Each front wheel of a pool cleaner drives a rubber track and is itself driven from inside by 12-tooth gears, module 2, 20°, profile shift +0.4, 16 mm wide, 38 mm from its axis and starting at its inner face, from which their teeth taper outward at 0.6° a side; a jam puts 250 N on a tooth. It turns in water at 26 rpm on a fixed bush that tapers from 30 mm at the inner face to 29.4 mm at its outer end, between the bush's flange, 0.3 mm inboard of the inner face, and a 36 mm disc 30.3 mm out from that face. The track is 37.5 mm wide with 10.5 mm pitch and runs with the inside of its 3 mm band at 65.3 mm radius; its teeth are 4.8 mm thick at the root and 4.5 mm tall, but 8.5 mm tall over the outermost 10 mm, and a snap-on cap with two 10 mm hooks closes the outer side. The cleaner has two, so 120,000 are made a year.

Track drive, gear ring and bearing all sit in one PP moulding, which needs no lubricant but the water.

The middle of the band runs at 66.8 mm radius, which takes 40 track teeth at 10.5 mm pitch. They drop between 3.4 mm ribs on a drum of 56.4 mm radius, with about 2 mm of play. A guide ring stands just inside the tall teeth and keeps the track from walking inward. It is also where the mould parts, so the ribs taper away from it both ways.

For 38 mm centres with a 12-tooth gear, the ring needs 2 × 38/2 + 12 = 50 teeth. They are 21 mm deep, more than the mating gear's 16 mm.

A 3 mm web behind the teeth joins drum and hub, stiffened by four spokes. Between these are four windows, and the cap's hooks catch behind their outer edge. The bore is 30.25 mm at its mouth and narrows to 29.6 mm along with the bush, so the play stays at about 0.25 mm. The hub is 30 mm long, which leaves 0.3 mm under the disc and 0.3 mm at the flange, 0.6 mm of end play in all.

CAD program (CadQuery, mm):

```python
"""Front wheel."""

import math
import cadquery as cq

DRAFT = 1
RIB_DRAFT = 0.6
PITCH = 10.5
FRONT_TEETH = 40
TRACK_W, BAND = 37.5, 3
TOOTH_TALL = 8.5
TOOTH_LOW = 4.5
TALL_W = 10
FRONT_R = FRONT_TEETH * PITCH / math.tau  # to the middle of the band
WHEEL_W = 38
WHEEL_WALL = 3
COG_T = 3.4
FRONT_RIM = FRONT_R - BAND / 2
FRONT_DRUM = FRONT_RIM - TOOTH_TALL - 0.4
GUIDE_Z = TRACK_W - TALL_W - 0.5  # the ring that the tall teeth run against
FRONT_WEB = 21
FRONT_HUB = 30
SPOKES, WINDOW_R, WINDOW_AT, WINDOW_OUT = 4, 18, 44, 48
BUSH_D = 30
RUN = 0.25
MODULE = 2
RING_TEETH = 50
SHIFT = 0.4
BACKLASH = 0.35


def lean(length, angle=RIB_DRAFT):
    """How far a drafted face leans in over a length."""
    return abs(length) * math.tan(math.radians(angle))


def slant(length, angle=RIB_DRAFT):
    """The length of a drafted face, measured along its slope."""
    return abs(length) / math.cos(math.radians(angle))


def turned(*outline):
    """A solid of revolution about Z from its (radius, height) outline."""
    return cq.Workplane("XZ").polyline(outline).close().revolve(360, (0, 0, 0), (0, 1, 0))


def block(x0, x1, y0, y1, z0, z1, draft):
    """A block that has its sizes at z0 and narrows toward z1."""
    plane = cq.Plane(((x0 + x1) / 2, (y0 + y1) / 2, z0), (1, 0, 0), (0, 0, z1 - z0))
    return cq.Workplane(plane).rect(abs(x1 - x0), abs(y1 - y0)).extrude(slant(z1 - z0, draft), taper=draft)


def around(body, count, start):
    """Copies of a body, turned about Z."""
    return cq.Workplane("XY").polarArray(0, start, 360, count).eachpoint(lambda loc: body.val().moved(loc))


def polar(r, angle):
    return r * math.cos(angle), r * math.sin(angle)


def gear_teeth(teeth, addendum, dedendum, fat, width):
    """A drafted gear blank that narrows from z = 0 to its width.

    Involute teeth of 20 degrees, the first on +X. fat widens each tooth.
    """
    pitch_r, pressure = MODULE * teeth / 2, math.radians(20)
    base = pitch_r * math.cos(pressure)
    tip, root = pitch_r + MODULE * (SHIFT + addendum), pitch_r + MODULE * (SHIFT - dedendum)
    middle = (root + tip) / 2
    thick = MODULE * (math.pi / 2 + 2 * SHIFT * math.tan(pressure)) + fat

    def involute(r):
        return math.tan(math.acos(base / r)) - math.acos(base / r)

    def half(r):
        return thick / 2 / pitch_r + involute(pitch_r) - involute(r)

    step = math.tau / teeth
    outline = cq.Workplane("XY").moveTo(*polar(root, -half(root)))
    for k in range(teeth):
        at = step * k
        outline = outline.threePointArc(polar(middle, at - half(middle)), polar(tip, at - half(tip)))
        outline = outline.lineTo(*polar(tip, at + half(tip)))
        outline = outline.threePointArc(polar(middle, at + half(middle)), polar(root, at + half(root)))
        if k < teeth - 1:
            outline = outline.lineTo(*polar(root, at + step - half(root)))
    return outline.close().extrude(slant(width), taper=RIB_DRAFT)


def cog_ribs(count, drum, rim, z0, z1):
    """The ribs that a track's teeth lie between, from z0 toward z1."""
    rib = block(drum - 1.5, rim - 0.05, -COG_T / 2, COG_T / 2, z0, z1, draft=RIB_DRAFT)
    return around(rib, count, 180 / count)


def running_bore(d, length, lead=0.6):
    """A drafted bore, d across at its chamfered mouth on z = 0."""
    return turned((0, 0), (d / 2 + lead, 0), (d / 2 - lean(lead), lead), (d / 2 - lean(length), length), (0, length))


bore, web_top, inside = (BUSH_D + RUN) / 2, FRONT_WEB + WHEEL_WALL, FRONT_DRUM - WHEEL_WALL
hub, guide = bore + WHEEL_WALL, FRONT_RIM - TOOTH_LOW - 0.4

wheel = turned((0, 0), (FRONT_DRUM - lean(GUIDE_Z), 0), (FRONT_DRUM, GUIDE_Z - 2), (guide, GUIDE_Z - 2), (guide, GUIDE_Z), (FRONT_DRUM, GUIDE_Z),
               (FRONT_DRUM - lean(WHEEL_W - GUIDE_Z), WHEEL_W), (inside, WHEEL_W), (inside - lean(WHEEL_W - web_top), web_top), (0, web_top))
wheel = wheel.cut(gear_teeth(RING_TEETH, 1.2, 0.85, BACKLASH / 2, FRONT_WEB))
wheel = wheel.union(turned((0, 0), (hub - lean(FRONT_WEB), 0), (hub, FRONT_WEB), (hub, web_top), (hub - lean(FRONT_HUB - web_top), FRONT_HUB), (0, FRONT_HUB)))
wheel = wheel.union(cog_ribs(FRONT_TEETH, FRONT_DRUM, FRONT_RIM, GUIDE_Z, 0))
wheel = wheel.union(cog_ribs(FRONT_TEETH, FRONT_DRUM, FRONT_RIM, GUIDE_Z, WHEEL_W))
wheel = wheel.union(around(block(hub - 1, inside + 1, -1, 1, web_top, FRONT_HUB - 1, draft=DRAFT), SPOKES, 45))

web = cq.Workplane("XY").workplane(offset=FRONT_WEB)
windows = (
    web.polarArray(WINDOW_AT, 0, 360, SPOKES).circle(WINDOW_R).extrude(WHEEL_WALL)
    .intersect(web.circle(WINDOW_OUT).extrude(WHEEL_WALL))
)
wheel = wheel.cut(windows).cut(running_bore(2 * bore, FRONT_HUB))

result = wheel
```
